- Cover for the cleaning opening in the top of a hydraulic tank. A fitter takes it off by hand.
- The opening is 190 across, in a flat steel lid.
- A rubber gasket, 190 inside and 250 outside, lies between. It is squeezed from 3 to 2.5 mm.
- Eight M8 threads in the lid, evenly spaced on a 222 circle concentric with the opening.
- The tank is vented; oil splashes from below, dust and water fall from above.
- The cover must stay flat enough to press the gasket between the bolts as well as under them.
- One for each machine, 60 machines a year.

With no pressure in the tank, the gasket sets the thickness. The bolts stand 85 mm apart, and the cover must not lift between them. A disc 6.35 mm thick is about nine times as stiff as one of 3 mm sheet, and at 2.4 kg it is still easy to lift off by hand.

The disc is 250 across, so it presses the gasket over its full width. Eight holes of 9 mm on the 222 circle give the M8 bolts a little play, and leave 9.5 mm of steel to the rim. As they are evenly spaced, the hatch fits in any of eight positions.

S235 is laser-cut flat and painted. It needs no handle, flange or machining.

CAD program (FreeCAD, mm):

```python
"""Tank hatch."""

import FreeCAD as App
import Part
from FreeCAD import Vector
import math

T6 = 6.35
CLEAR = {3: 3.2, 5: 5.5, 6: 6.6, 8: 9, 10: 11, 12: 13.5, 16: 17.5, 20: 22, 24: 25}
HATCH_D = 250
HATCH_CIRCLE = 222


def circle_of(across, count, start=0):
    points = []
    for k in range(count):
        angle = math.radians(start + 360 * k / count)
        points.append(Vector(across / 2 * math.cos(angle), across / 2 * math.sin(angle), 0))
    return points


def holes(d, depth, *spots):
    return [Part.makeCylinder(d / 2, depth, spot) for spot in spots]


t = T6
opening = 0

disc = Part.makeCylinder(HATCH_D / 2, t)
disc = disc.cut(holes(CLEAR[8], t, *circle_of(HATCH_CIRCLE, 8)))
if opening:
    disc = disc.cut(holes(opening, t, Vector(0, 0, 0)))

result = disc
Part.show(result)
```
